Two of these plates, 32 mm apart, carry the top handle of a handheld camera gimbal. We need 1,200 a year.

Take the lower tube's axis as the datum, midway between its clamps. The lower tube is 25 mm in diameter, and its two clamps sit 11 mm either side of the middle, with bosses 15.5 mm above and below the axis. The handle tube, 22 mm, runs parallel 102 mm higher. Its clamps are in line with the lower ones, with bosses 14.5 mm above and below its axis. Each boss has a 4.4 mm collar up to 1.3 mm high. The M3 screws are shared with other joints and suit 1.5 mm of metal under a 5.7 mm head.

The whole machine, 52 N, hangs from one hand 75 mm ahead of the plates. The operator may roll it 60 degrees, which puts 45 N sideways across the pair.

Sideways load decides the thickness. The pair sways like two fixed-ended leaves over the 72 mm between the clamps' nearest screws, so each takes 45 N x 72 mm / 4 = 0.81 N m. Across the two screws, 20 mm of width keeps its full 2 mm, so that is about 60 MPa from sway alone. Sheet of 1.5 mm would see about 95 MPa and bend 2.4 times as far.

The shared screws, however, are made for 1.5 mm. So the plate is laser-cut from 2 mm 6061-T6, and each of its eight holes is spot-faced 0.5 mm deep and 6 mm across on the outer face. The holes are 4.7 mm, to take the collars.

Two 18 x 21 mm windows save weight. They lie only between each clamp pair's screws, and the swaying length between the tubes stays solid. The plate is 140 mm tall and anodised.

The part in CadQuery (millimetres):

```python
"""Riser plate. The origin is on its inner face, 16 mm beside the lower tube's axis and midway between the clamps; x runs along the tubes, y up and z outward."""

from math import cos, radians, sin
import cadquery as cq

PLATE = 1.5
STOUT = 2
EDGE = 4  # screw centre to the plate's top or bottom edge
ARM_D = 25
BAR_D = 22
CLAMPS = {"Arm": (ARM_D, 31), "Bar": (BAR_D, 29)}
COLLAR_HOLE = 4.7
SPOT_FACE = 6
SIDE, BAR_SIDE = (pitch / 2 + EDGE for _, pitch in CLAMPS.values())  # from the lower tube's axis to the plate's bottom edge, and from the handle tube's to its top edge
ACROSS = -90
CORNER_LEG = 5
RISER_CLAMPS, HANDLE_Z = (120, 142), 102


def clamp_screws(clamps):
    """Screw centres of clamps given as (kind, x, y, turn): for each, the one on its -x side and then the one on its +x side."""
    return [
        (x + side * CLAMPS[kind][1] / 2 * cos(radians(turn)), y + side * CLAMPS[kind][1] / 2 * sin(radians(turn)))
        for kind, x, y, turn in clamps
        for side in (-1, 1)
    ]


RISER_Y = sum(RISER_CLAMPS) / 2
RISER = [(kind, y - RISER_Y, z, ACROSS) for kind, z in (("Arm", 0), ("Bar", HANDLE_Z)) for y in RISER_CLAMPS]

half = RISER_CLAMPS[1] - RISER_Y + CORNER_LEG
windows = (
    cq.Workplane("XY")
    .pushPoints([(0, 0), (0, HANDLE_Z)])
    .rect(18, 21)  # only between the clamps' screws
    .extrude(STOUT)
    .edges("|Z")
    .fillet(6)
)
result = (
    cq.Workplane("XY")
    .moveTo(0, (HANDLE_Z + BAR_SIDE - SIDE) / 2)
    .rect(2 * half, SIDE + HANDLE_Z + BAR_SIDE)
    .extrude(STOUT)
    .edges("|Z")
    .fillet(EDGE)
    .cut(windows)
    .faces(">Z")
    .workplane(origin=(0, 0, STOUT))
    .pushPoints(clamp_screws(RISER))
    .cboreHole(COLLAR_HOLE, SPOT_FACE, STOUT - PLATE)  # spot-faced, for the same screws as the hub
)
```
